Three screw terminals of a 250 V connector need a common holder that parts them, guides the conductors in from the rear and lets an inspector see them. Heights run forward from the housing joint; terminals sit at 41°, 163.5° and 265°. Each has a brass tail 15 mm wide at radius 15–16 mm, from −3.2 to −15.8 mm, and inside it a plate 15 x 11 x 2.5 mm that backs off by 4.3 mm and must not turn. Outside sits a screw head 11.9 mm across and 3 mm high, at −9.4 mm and 1.1 mm clockwise of centre, tightened to 2 N m from outside and never to fall out. Conductors, 3 mm bare over 14 mm and 5 mm insulated, lie 12.9 mm out along the terminal's own radial line and 5.6 mm clockwise of it. The front insulator ends at −3 mm and takes a central 3 mm screw; its three face-screw tubes, of 3.2 mm radius at 17.5 mm (90°, 210°, 330°) and webbed outward to 21.4 mm, run on to −12 mm. The housing's bore is 22 mm in radius. V-0; 100,000 yearly.

Seeing the conductors decides the material: clear V-0 polycarbonate, moulded in a polished tool. A flange of 21.6 mm radius, 3 mm thick, lies against the front insulator. Notches around the three tubes key it, and one central screw holds it.

Three boxes hang from the flange. Each room is 15.6 mm wide, so the 15 mm plate slides but cannot turn. The screw's head sits behind a wall with a 7.2 mm window: the driver passes, the head does not. The windows run open to the rim, so the tool needs no slides.

From the rear, each conductor meets a 5.4 mm well, then a funnel and a 3.8 mm throat that steers the strands past the screw. Insulation thicker than the throat stops at the well's bottom, at −17.8 mm. A 14 mm strip then reaches −3.8 mm, just past the plate, and the well shrouds any bare strand.

Chamfers around the rooms lead the terminals in at assembly.

The part in CadQuery (millimetres):

```python
"""Terminal retainer."""

from math import radians, tan
import cadquery as cq

DRAFT = 0.5
SLOPE = tan(radians(DRAFT))
PLAY = 0.2  # between mouldings
ROOT = 0.5  # how far a rib runs into its wall
BODY_H = 33.5
FACE_R = 23.35
SLOTS = {"X": (141.5, 193.5), "Y": (28.5, 71), "G": (243, 295)}
POLE_LAG = 30  # degrees from the end of a plug blade's slot in the front insulator back to its terminal
POLES = {name: end - POLE_LAG for name, (_, end) in SLOTS.items()}
SPIGOT_H = 3
SCREW_CIRCLE, SCREW_ANGLES = 17.5, (90, 210, 330)
TUBE_R = 3.2
STRIP = 1
BASE_OUT = 16
TAIL_W = 15
TAIL_END = -15.8
TERMINAL_Y = -1.1
TERMINAL_Z = -9.4
TERMINAL_HEAD_D = 11.9
PLATE_H = 11
PLATE_T = 2.5
WIRE_GAP = 4.3  # fully open
FLANGE_R, FLANGE_T, BOX_WALL, FRONT_WALL, BOX_FLOOR, BOX_LEAD = 21.6, 3, 1.4, 1.8, 2, 0.5
WINDOW_W, BOX_CORNER = 7.2, 2
BOX_FRONT = 19.5  # a loosened screw runs out of its plate before its head meets this wall; pushed, it bites again
LANE_X, LANE_Y = 12.9, -5.6  # the conductor lies beside the screw, on the side where tightening draws it in
ENTRY_D, ENTRY_L, FUNNEL_L, WELL_D, WELL_END, WELL_DRAFT = 3.8, 0.6, 1.4, 5.4, -21, 5  # the insulation seats in the well
CLEAR_3 = 3.4
BODY_R = FACE_R + BODY_H * SLOPE
FLANGE_Z = -SPIGOT_H - FLANGE_T
TAIL_X = BASE_OUT - STRIP
BOX_BACK = TAIL_X - WIRE_GAP - PLATE_T - PLAY / 2


def around(tool, angles):
    """Copies of the tool, turned about the axis."""
    return tool.newObject([tool.val().rotate((0, 0, 0), (0, 0, 1), a) for a in angles])


def span(x0, x1, width, y=0, corner=0):
    """A rectangle from x0 to x1."""
    sketch = cq.Sketch().push([((x0 + x1) / 2, y)]).rect(x1 - x0, width).reset()
    return sketch.vertices().fillet(corner).reset() if corner else sketch


def keyhole(r, reach):
    """Round about a face screw, and straight from there outward; r is at the flange's top."""
    return (
        cq.Workplane("XY", origin=((SCREW_CIRCLE + reach) / 2, 0, -SPIGOT_H))
        .slot2D(reach - SCREW_CIRCLE + 2 * r, 2 * r)
        .extrude(-FLANGE_T, taper=DRAFT)
    )


def drafted(outline, z0, z1, draft=DRAFT):
    """The outline at z0, drawn to z1; it narrows on the way."""
    return cq.Workplane("XY", origin=(0, 0, z0)).placeSketch(outline).extrude(z1 - z0, taper=draft)


def disc(r, x=0, y=0):
    return cq.Sketch().push([(x, y)]).circle(r).reset()


def terminal_box():
    """The outside of one terminal's box."""
    bottom = TAIL_END - BOX_FLOOR
    front = drafted(
        span(TAIL_X, BOX_FRONT + FRONT_WALL, TERMINAL_HEAD_D + 3 * PLAY + 2 * FRONT_WALL, TERMINAL_Y, BOX_CORNER),
        FLANGE_Z, bottom,
    ).intersect(drafted(disc(FLANGE_R), FLANGE_Z, bottom))
    back = drafted(
        span(BOX_BACK - BOX_WALL, BASE_OUT + PLAY + BOX_WALL, TAIL_W + 2 * (PLAY + BOX_WALL), corner=BOX_WALL / 2),
        FLANGE_Z, bottom,
    )
    return back.union(front)


lead_z, funnel_z = -SPIGOT_H - BOX_LEAD, TAIL_END - ENTRY_L
window = (
    cq.Workplane("YZ", origin=(BOX_FRONT - 1, TERMINAL_Y, TERMINAL_Z))
    .moveTo(-WINDOW_W / 2, 0)
    .threePointArc((0, -WINDOW_W / 2), (WINDOW_W / 2, 0))
    .lineTo(WINDOW_W / 2 + PLAY, -TERMINAL_Z)
    .lineTo(-WINDOW_W / 2 - PLAY, -TERMINAL_Z)
    .close()
    .extrude(FLANGE_R - BASE_OUT)
)
mouth = WELL_D / 2 + (funnel_z - FUNNEL_L - WELL_END) * tan(radians(WELL_DRAFT))
entry = (
    cq.Workplane("XZ", origin=(LANE_X, LANE_Y, 0))
    .polyline([(0, TAIL_END), (0, WELL_END), (mouth, WELL_END), (WELL_D / 2, funnel_z - FUNNEL_L),
               (ENTRY_D / 2, funnel_z), (ENTRY_D / 2, TAIL_END)])
    .close()
    .revolve(360, (0, 0, 0), (0, 1, 0))
)

retainer = (
    cq.Workplane("XY", origin=(0, 0, FLANGE_Z))
    .circle(FLANGE_R)
    .circle(CLEAR_3 / 2)
    .extrude(FLANGE_T)
    .cut(around(keyhole(TUBE_R + 1.5 * PLAY + FLANGE_T * SLOPE, BODY_R), SCREW_ANGLES))
    .union(around(terminal_box(), POLES.values()))
    .union(around(drafted(disc(WELL_D / 2 + BOX_WALL, LANE_X, LANE_Y), FLANGE_Z, WELL_END), POLES.values()))
)

# rooms for plate and tail, and for the screw's head, whose rim the window's edges trap
for x0, x1, width, y, corner in (
    (BOX_BACK, BASE_OUT + PLAY, TAIL_W + 3 * PLAY, 0, 0),
    (TAIL_X - BOX_CORNER, BOX_FRONT, TERMINAL_HEAD_D + 3 * PLAY, TERMINAL_Y, BOX_CORNER),
):
    room = drafted(span(x0, x1, width, y, corner), lead_z, TAIL_END)
    lead = drafted(
        span(x0 - BOX_LEAD, x1 + BOX_LEAD, width + 2 * BOX_LEAD, y, corner + BOX_LEAD if corner else 0),
        -SPIGOT_H, lead_z, 45,
    )
    retainer = retainer.cut(around(room.union(lead), POLES.values()))

# a ledge carries the plate and holds the tail's end
ledge = drafted(
    span(BOX_BACK - ROOT, TAIL_X - PLAY, TAIL_W / 2 + 2 * ROOT, TAIL_W / 4),
    TAIL_END, TERMINAL_Z - PLATE_H / 2 - PLAY,
)
retainer = (
    retainer.union(around(ledge, POLES.values()))
    .cut(around(window, POLES.values()))
    .cut(around(entry, POLES.values()))
)

result = retainer
```
